Stop two headlights from blinding three light sensors that sit beside them behind the same tinted window.

Measure from the robot's axle middle: x along the axle, y rearward, z up. Everything stands on a board whose front face is y = -28, 1.6 thick. Sensors: x = -24.5, 0 and 24.5, z = 0, each needing a clear view 6.6 across at the board. Headlights: x = ±12.25, z = 0, each needing a clear 7 across. Infrared diodes, 5 in diameter and 8.6 tall: x = ±6.2, z = -6.5. Two free holes, 2.2 across, are in the board at x = ±20, z = -8.

The window's back is curved about the axle at radius 36.3, falling to 34.4 at x = ±34, with a round-ended outline 68.6 x 19.1 centred at z = -3; a tongue hangs below. It has an opening in front of each sensor and each infrared diode, and the diodes' tips stand about 1 deep in theirs. The window is loose until this part holds it from behind. A separate filter begins below z = -13. The board is screwed in last, to its own posts, and must stay flat. Annual need: 6,000.

Light crosses from lamp to sensor in three ways: through the air behind the window, along the window's back and inside the window itself. One black ABS moulding blocks the first two. The third stays open: some light is reflected within the window and comes out at the walls of the sensors' openings. Before the mould is cut, compare the sensors' readings with the headlights on and off; if the light disturbs them, paint those walls black.

A curved mask 1.4 thick lies against the window's back. It is 67 x 17.5 with round ends, so it also keeps the window in its opening and stays above the separate filter. From it three tubes, 9.2 across at their ends, run back round the sensors. Their bore is 6.6 at the board and widens outward by 1 degree a side, which gives draft and keeps the view open. The wall at the board is 1.3.

The tubes end 0.1 short of the board. If they touched first, the board's screws would bend it over them. The remaining gap is small and faces sideways.

The headlights have holes of about 7.2 and the infrared diodes about 5.5, both widening forward. Two pins, 1.9 at the tip, pass through the board's free holes and line the tubes up with the sensors, so the part needs no screws.

The model, in build123d:

```python
"""Baffle."""

import math
from functools import cache
from build123d import *

FACE = 54  # distance from the middle at which the barrel's curve would fall to MOUTH_R
WAIST_R = 39.5
MOUTH_R = 34.8  # the curve's radius at FACE
BARREL_END = 42.5
DRAFT = 1
DISH = 3  # degrees by which the barrel's end faces lean
WINDOW_W, WINDOW_H, WINDOW_Z = 66, 16.5, -3
WINDOW_BACK = 3.2
EYE_PITCH = 24.5
EYE_BACK_D = 7.2
EYES = [(k * EYE_PITCH, 0) for k in (-1, 0, 1)]
HEADLIGHTS, HEADLIGHT_D = [(k * EYE_PITCH / 2, 0) for k in (-1, 1)], 7
INFRAREDS, INFRARED_D = [(-6.2, -6.5), (6.2, -6.5)], 5.5
BAFFLE_T, BAFFLE_TUBE_D, BAFFLE_GAP = 1.4, 9.2, 0.1  # the tubes stop short of the board, so its screws don't bend it
BAFFLE_PINS, BAFFLE_PIN_D = [(-20, -8), (20, -8)], 2
BOARD_T = 1.6
SENSOR_Y = -28
FRONT = Plane.XZ  # looks to -y


def slope(degrees):
    return math.tan(math.radians(degrees))


def turned(points):
    """A body of revolution about z, from its (radius, height) corners."""
    with BuildPart() as body:
        with BuildSketch(Plane.XZ):
            Polygon(*points, align=None)
        revolve(axis=Axis.Z)
    return body.part


def post(d, start, end, draft=DRAFT):
    """A round boss along z, d across at its start and widening toward its end."""
    return turned([(0, start), (d / 2, start), (d / 2 + abs(end - start) * slope(draft), end), (0, end)])


def dished(radius, height, way):
    """The corner, 5 further in, of a ring face that leans by DISH."""
    return radius - 5, height + way * 5 * slope(DISH)


def bulge(at, waist, inset=0):
    return waist - (waist - MOUTH_R) * (at / FACE) ** 2 - inset


def barrel_solid(start, end, waist, inset, edge=0, steps=()):
    """A bulged barrel about z. steps: further (radius, height) corners past its end, and past its start if it is symmetric."""
    arc = [(bulge(s, waist, inset), s) for s in (start, (start + end) / 2, end)]
    above, below = [arc[2], *steps], [arc[0], *[(r, -s) for r, s in steps if start == -end]]
    with BuildPart() as barrel:
        with BuildSketch(Plane.XZ) as outline:
            with BuildLine():
                ThreePointArc(*arc)
                Polyline(*above, (0, above[-1][1]), (0, below[-1][1]), *below[::-1])
            make_face()
            if edge:
                fillet([v for v in outline.vertices() if abs(v.X - arc[2][0]) < 0.001], edge)
        revolve(axis=Axis.Z)
    return barrel.part


@cache
def barrel(inset=0):
    """The barrel on the axle, or a layer that lies inset below its skin."""
    end = BARREL_END - inset
    with BuildPart() as body:
        add(barrel_solid(-end, end, WAIST_R, inset, 0 if inset else 0.5, [dished(bulge(end, WAIST_R, inset), end, -1)]), rotation=(0, 90, 0))
    return body.part


def straight(sketch):
    with BuildPart() as prism:
        extrude(sketch, amount=WAIST_R + 5, dir=(0, -1, 0))
    return prism.part


def layer(prism, outer, inner, of=barrel):
    """The curved plate that a prism cuts out between two depths below the skin."""
    with BuildPart() as plate:
        add(prism)
        add(of(outer), mode=Mode.INTERSECT)
        add(of(inner), mode=Mode.SUBTRACT)
    return plate.part


def on_front(spots):
    return Locations(*[Location(FRONT) * Pos(*spot) for spot in spots])


@cache
def make_baffle():
    """A black mask that keeps the window in the shell, with a tube round each sensor that keeps the headlights out"""
    with BuildSketch(FRONT) as mask:
        with Locations((0, WINDOW_Z)):
            SlotOverall(WINDOW_W + 1, WINDOW_H + 1)
    with BuildPart() as tubes:
        with on_front(EYES):
            add(post(BAFFLE_TUBE_D, BAFFLE_GAP - SENSOR_Y, WAIST_R))
        with on_front(BAFFLE_PINS):
            add(post(BAFFLE_PIN_D - 0.1, -SENSOR_Y - BOARD_T - 0.5, WAIST_R))
        add(barrel(WINDOW_BACK + BAFFLE_T / 2), mode=Mode.INTERSECT)
    with BuildPart() as baffle:
        add(layer(straight(mask.sketch), WINDOW_BACK, WINDOW_BACK + BAFFLE_T))
        add(tubes.part)
        with on_front(EYES):
            add(post(EYE_BACK_D - 0.6, -SENSOR_Y, WAIST_R), mode=Mode.SUBTRACT)
        with on_front(HEADLIGHTS):
            add(post(HEADLIGHT_D, -SENSOR_Y, WAIST_R), mode=Mode.SUBTRACT)
        with on_front(INFRAREDS):
            add(post(INFRARED_D - 0.2, -SENSOR_Y, WAIST_R), mode=Mode.SUBTRACT)
    return baffle.part


result = make_baffle()
```
